Three insulating terminal boards span the wiring compartment of a transformer case, and a rail on each side wall has to hold their ends against the push of a fitter's spanner. The boards' back faces lie 325 from the case's back wall, and M6 screws enter from the front, 22 from the inside of the side wall and 155, 223, 307 and 375 above the case's underside. Core and coils are lowered in from the front with the boards already on them, after the rails are in place, and pass 46.5 from the wall; resin, the last 30 of it foamed, then fills the case up to 312 from the back, so nothing behind the boards can be reached. Yearly need: 600.

Since the boards arrive from the front together with the coils, the rail needs a flat face toward the door and threads that nobody has to hold from behind. An angle of 2 mm 316 sheet gives both. It is laser cut, folded once and welded to the wall by its 25 leg.

The free leg is 35 wide, which leaves 11.5 for the coils to pass. Its four holes of 8.7 take M6 clinch nuts, pressed in from the back before the rail is welded in. They lie 13 from the free edge, more than the 9 that such a nut needs, so the sheet doesn't bulge there. One rail 260 long carries all three boards, so their faces line up without any adjustment.

The model, in CadQuery:

```python
"""Board rail.

The origin is on the inside of the side wall, level with the boards' back faces and halfway up the rail; x points to the front, y into the wall and z up.
RAIL_BOLT_ZS are heights from the ground, which is 80 below the case's underside."""

import cadquery as cq

SHEET = 2
BEND_R = 2
CASE_W = 660
SIDE_Y = CASE_W / 2
INNER_Y = SIDE_Y - SHEET
WALL_LEG = 25  # welded leg
RAIL_LEG, RAIL_L, RAIL_BOLT_Y = 35, 260, 306
RAIL_BOLT_ZS = (235, 303, 387, 455)
RAIL_Z = (RAIL_BOLT_ZS[0] + RAIL_BOLT_ZS[-1]) / 2
CLINCH_HOLE = {6: 8.7}

leg = RAIL_LEG
length = RAIL_L
holes = [(RAIL_BOLT_Y - INNER_Y, z - RAIL_Z) for z in RAIL_BOLT_ZS]
d = CLINCH_HOLE[6]
t = SHEET
r = BEND_R

angle = (
    cq.Workplane("XY")
    .polyline([(-WALL_LEG, 0), (0, 0), (0, -leg), (-t, -leg), (-t, -t), (-WALL_LEG, -t)])
    .close()
    .extrude(length / 2, both=True)
)
angle = angle.edges(cq.selectors.NearestToPointSelector((0, 0, 0))).fillet(r + t)
angle = angle.edges(cq.selectors.NearestToPointSelector((-t, -t, 0))).fillet(r)

bolt_holes = cq.Workplane("YZ").pushPoints(holes).circle(d / 2).extrude(-t)

result = angle.cut(bolt_holes)
```
